This is the face to which a robot's tools are bolted. It sits on the output of the last reducer.

- The tool side follows ISO 9409-1-125-6-M10: 160 mm outside, six M10 on a 125 mm circle, a 10 H7 dowel hole on the same circle and an 80 H7 centring recess.
- The reducer's output face has twelve M8 threads on a 100 mm circle, in three groups of four, 24 degrees apart. It has a centre bore of 37.02 mm, in which a bearing lies 6 mm below the face, and a 6 mm dowel on the same circle, midway between two of the groups.
- Nothing may stand proud of the tool face.
- It carries a 165 kg tool, and torque up to 1,500 N m about its axis.
- Grease must be let out of the reducer through the middle, with the tool off.
- A 6 mm gauge pin enters the rim to set the axis's zero.
- Tools are changed often, in coolant. 1,000 a year.

Tools come and go, so the threads and the centring recess must not wear. That rules out aluminium, and I turn the flange from C45 and blacken it.

It is 18 mm thick. The M8 heads sink 9 mm from the tool side, 1 mm below the face, and 9 mm of steel remains under them. The M10 threads run through the full 18 mm. Turning the reducer's screw pattern by 30 degrees puts the M10 holes between the M8 heads, with about 5 mm of steel where they come closest. The tool's dowel hole comes nearer, within 1.5 mm of one M8 head's counterbore. Its pin may therefore only locate the tool, and the six M10 screws must hold the 1,500 N m by friction, which at 0.15 takes 27 kN each.

Torque passes by friction. Twelve screws at 25 kN, with a friction of 0.15 on a 50 mm radius, hold 2,250 N m against 1,500.

A 5 mm spigot of 36.97 mm centres the flange in the reducer's bore. The recess is 8 mm deep, and a sunk M10 x 1 plug in its floor lets the grease out. The gauge hole is reamed into the rim.

CAD program (build123d, mm):

```python
"""Tool flange."""

import math
from typing import NamedTuple
from build123d import *

PLAY = 0.05  # comes off pilots (H7/h7) and running shafts
SLIP = 0.02  # of ground shafts and rings that are pushed home by hand, H7/h6
LEAD = 0.5  # lead-in chamfer
RAMP, RAMP_ANGLE = 3, 20  # the lead-in that an O-ring slides over
RAMP_RISE = RAMP * math.tan(math.radians(RAMP_ANGLE))
PITCH = {3: 0.5, 4: 0.7, 5: 0.8, 6: 1, 8: 1.25, 10: 1.5, 12: 1.75, 16: 2, 20: 2.5, 24: 3}
CLEAR = {3: 3.4, 4: 4.5, 5: 5.5, 6: 6.6, 8: 9, 10: 11, 12: 13.5, 16: 17.5, 20: 24}
CAP_HEAD = {3: (5.5, 2.5), 4: (7, 3), 5: (8.5, 4), 6: (10, 5), 8: (13, 6), 10: (16, 8), 12: (18, 10), 16: (24, 14), 20: (30, 17)}  # ISO 4762
WASHERS = {10: (10.5, 20, 2), 12: (13, 24, 2.5), 20: (21, 37, 3)}  # ISO 7089
WAY = {"+X": (1, 0, 0), "-X": (-1, 0, 0), "+Y": (0, 1, 0), "-Y": (0, -1, 0), "+Z": (0, 0, 1), "-Z": (0, 0, -1)}


def facing(way, x=0, y=0, z=0):
    """The plane through a point that looks one way; its own x is the link's x, or its z where it looks along x."""
    return Plane((x, y, z), x_dir=WAY["+Z" if "X" in way else "+X"], z_dir=WAY[way])


def polar(r, angle):
    return r * math.cos(math.radians(angle)), r * math.sin(math.radians(angle))


def circle_of(d, count, first=0):
    return [polar(d / 2, first + 360 * k / count) for k in range(count)]


class Seat(NamedTuple):
    """A machined round face or bore, from its floor outward.

    kind: "face", "fit", "way" (bored to let a gear pass), "back" (cut from behind a flange) or "groove". ramp: an O-ring enters this fit."""
    floor: Plane
    d: float
    depth: float
    kind: str = "face"
    inner: float = 0
    ramp: bool = False


class Holes(NamedTuple):
    """Like holes, from a face inward. kind: "drill", "ream", "tap" or "flat" (a counterbore)."""
    face: Plane
    spots: list
    d: float
    depth: float
    kind: str = "drill"
    through: bool = True
    fine: float = 0

    def pitch(self):
        return self.fine or PITCH[self.d]


class Screws(NamedTuple):
    """Like screws. face: that of the tapped piece; grip: what they clamp, with any washer; wall: where the thread runs right through; fine: its pitch."""
    face: Plane
    spots: list
    d: int
    length: int
    grip: float
    wall: float = 0
    fine: float = 0
    washer: bool = False

    def clamped(self):
        return self.grip - (WASHERS[self.d][2] if self.washer else 0)

    def tapped(self):
        return Holes(self.face, self.spots, self.d, self.wall or math.ceil(self.length - self.grip + 1.5 * PITCH[self.d]), "tap", bool(self.wall), self.fine)

    def passed(self):
        return Holes(self.face.offset(self.clamped()), self.spots, CLEAR[self.d], self.clamped())

    def sunk(self, depth, d=0):
        return Holes(self.face.offset(self.clamped() + depth), self.spots, d or CAP_HEAD[self.d][0] + 1.5, depth, "flat", False)

    def seen_from(self, place):
        """The same screws in the coordinates of a piece that lies at place."""
        return self.moved(place.inverse())

    def moved(self, place):
        return self._replace(face=Plane(place * self.face.location))


class Reducer(NamedTuple):
    """Two-stage cycloidal reducer with its main bearings: output face on z = 0, input side toward +z."""
    ratio: int
    rated: int
    kg: float
    d: int
    pilot: int
    carrier: int
    bore: int
    length: int
    case: tuple  # from, to
    flange: tuple  # from, to
    case_ring: tuple  # circle, count, thread
    case_tapped: bool
    out_ring: tuple  # circle, count in each of three groups, degrees between them, thread
    dowel: int
    o_ring: int
    sunk: int = 0  # where the output screws pass through the carrier, their heads lie this deep in it
    case_sunk: int = 0  # where the case screws go in from the output side, their heads lie this deep in the flange
    case_step: int = 0  # degrees between the case screws, where they stand in four groups

    def case_spots(self):
        circle, count, _ = self.case_ring
        if self.case_step:
            return [spot for k in range(count // 4) for spot in circle_of(circle, 4, 45 + self.case_step * (k - (count / 4 - 1) / 2))]
        return circle_of(circle, count, 180 / count)

    def out_spots(self):
        circle, count, step, _ = self.out_ring
        return [polar(circle / 2, group + step * (k - (count - 1) / 2)) for group in (0, 120, 240) for k in range(count)]

    def out_screws(self, place, length, grip):
        return Screws(facing("-Z"), self.out_spots(), self.out_ring[3], length, grip).moved(place)

    def through_screws(self, place, length):
        return Screws(Plane(place), self.out_spots(), self.out_ring[3], length, self.length - self.sunk)

    def dowel_hole(self, place):
        return Holes(Plane(place), [(-self.out_ring[0] / 2, 0)], self.dowel, self.dowel + 1, "ream", False)


def zero_hole(axis, angle, r, z):
    """Each joint has a reamed hole on both its links. At its zero the two stand parallel, and take the two pins of the mastering gauge."""
    return Holes(Plane(axis.location * Rot(0, 0, angle) * facing("+X", r + 1, 0, z).location), [(0, 0)], 6, 9, "ream", False)


WRIST_REDUCER = Reducer(61, 1225, 11.5, 205, 172, 156, 52, 70, (6, 66), (28, 54), (188, 16, 8), False, (136, 7, 15, 8), 8, 100)
REDUCERS = {
    "J1": Reducer(35, 3136, 98, 470, 410, 370, 110, 125, (10, 110), (40, 90), (440, 24, 12), False, (280, 4, 22, 16), 12, 240, case_sunk=13),
    "J2": Reducer(201, 4410, 62, 370, 316, 284, 52, 118, (8, 114), (50, 78), (342, 20, 12), True, (236, 6, 16, 16), 12, 190),
    "J3": Reducer(185, 3724, 36, 295, 248, 222, 52, 104, (6, 100), (34, 60), (272, 16, 12), False, (186, 7, 13, 12), 10, 150),
    "J4": WRIST_REDUCER,
    "J5": WRIST_REDUCER._replace(out_ring=(112, 4, 24, 10), o_ring=138, sunk=11),
    "J6": Reducer(41, 600, 6.5, 168, 140, 124, 37 + SLIP, 58, (5, 54), (14, 42), (154, 12, 6), False, (100, 4, 24, 8), 6, 72, case_step=15),
}
R1, R2, R3, R4, R5, R6 = REDUCERS.values()
PLUG = dict(d=10, length=8, grip=0, fine=1)
TOOL_FLANGE_D, TOOL_FLANGE_T = 160, 18
J6_ON_FLANGE = Pos(0, 0, TOOL_FLANGE_T) * Rot(0, 0, 30)
J6_OUT_SCREWS = R6.out_screws(J6_ON_FLANGE, 20, TOOL_FLANGE_T - 9)
TOOL_CIRCLE, TOOL_RECESS, FLANGE_SPIGOT = 125, (80, 8), 5
FLANGE_PORT = Screws(facing("-Z", z=TOOL_RECESS[1] + 3), [(0, 0)], **PLUG, wall=TOOL_FLANGE_T + FLANGE_SPIGOT - TOOL_RECESS[1] - 3)
ADAPTER_T = 24
TOOL_SCREWS = Screws(facing("-Z"), circle_of(TOOL_CIRCLE, 6, 30), 10, 25, ADAPTER_T - 11, TOOL_FLANGE_T + 4, washer=True)


def outline(corners, plane=Plane.XY):
    """A sketch through corners (u, v) or (u, v, radius)."""
    with BuildSketch(plane) as sketch:
        Polygon(*[corner[:2] for corner in corners], align=None)
        for u, v, *radius in corners:
            if any(radius):
                fillet(sketch.vertices().sort_by_distance((u, v, 0))[0], radius[0])
    return sketch.sketch


def circles(d, spots=((0, 0),), plane=Plane.XY):
    with BuildSketch(plane) as sketch:
        with Locations(*spots):
            Circle(d / 2)
    return sketch.sketch


def rod(d, start, end, plane=Plane.XY, spots=((0, 0),), mode=Mode.ADD):
    return extrude(circles(d, spots, plane.offset(start)), end - start, dir=plane.z_dir, mode=mode)


def turn(rows, plane=Plane.XY, mode=Mode.ADD):
    """Revolves a half section of rows (diameter, z) or (diameter, z, radius) about the plane's normal."""
    section = outline([(d / 2, *rest) for d, *rest in rows], Plane(plane.origin, plane.x_dir, -plane.y_dir))
    return revolve(section, Axis(plane.origin, plane.z_dir), mode=mode)


def chamfered(rows, size=LEAD):
    """A half section with a lead-in on each outer corner but those of small drilled holes."""
    points = [Vector(d / 2, z) for d, z in rows]
    sense = sum(a.cross(b).Z for a, b in zip(points, points[1:] + points[:1]))
    result, small = [], 6 if all(d for d, _ in rows) else 0
    for before, corner, after in zip(points[-1:] + points, points, points[1:] + points[:1]):
        into, out = corner - before, after - corner
        if corner.X > small and into.cross(out).Z * sense > 0 and min(into.length, out.length) > 2 * size:
            result += [corner - into.normalized() * size, corner + out.normalized() * size]
        else:
            result.append(corner)
    return [(2 * p.X, p.Y) for p in result]


def machine(cuts):
    """Cuts seats and holes."""
    for cut in cuts:
        if isinstance(cut, Seat):
            length, rise = (RAMP, RAMP_RISE) if cut.ramp else (LEAD, LEAD)
            mouth = [(cut.d, cut.depth - length), (cut.d + 2 * rise, cut.depth)] if cut.kind == "fit" else [(cut.d, cut.depth)]
            turn([(cut.inner, 0), (cut.d, 0), *mouth, (cut.inner, cut.depth)], cut.floor, Mode.SUBTRACT)
        else:
            rod(cut.d, -cut.depth, 0, cut.face, cut.spots, Mode.SUBTRACT)
            if cut.kind == "tap" and not cut.through:
                rod(cut.d - cut.pitch(), -cut.depth - 1.5 * cut.pitch(), -cut.depth, cut.face, cut.spots, Mode.SUBTRACT)


TOOL_FLANGE_ROWS = [(0, TOOL_RECESS[1]), TOOL_RECESS, (TOOL_RECESS[0], 0), (TOOL_FLANGE_D, 0), (TOOL_FLANGE_D, TOOL_FLANGE_T), (R6.bore - PLAY, TOOL_FLANGE_T),
                    (R6.bore - PLAY, TOOL_FLANGE_T + FLANGE_SPIGOT), (0, TOOL_FLANGE_T + FLANGE_SPIGOT)]
TOOL_FLANGE_CUTS = [J6_OUT_SCREWS.sunk(9), J6_OUT_SCREWS.passed(), TOOL_SCREWS._replace(wall=TOOL_FLANGE_T).tapped(),
                    Holes(facing("-Z"), [(TOOL_CIRCLE / 2, 0)], 10, 11, "ream", False), R6.dowel_hole(J6_ON_FLANGE), FLANGE_PORT.sunk(3, 18), FLANGE_PORT.tapped()]
FLANGE_ZERO = zero_hole(Plane.XY, 0, TOOL_FLANGE_D / 2, TOOL_FLANGE_T / 2)
rows = TOOL_FLANGE_ROWS
cuts = [*TOOL_FLANGE_CUTS, FLANGE_ZERO]

with BuildPart() as piece:
    turn(chamfered(rows))
    machine(cuts)

result = piece.part
```
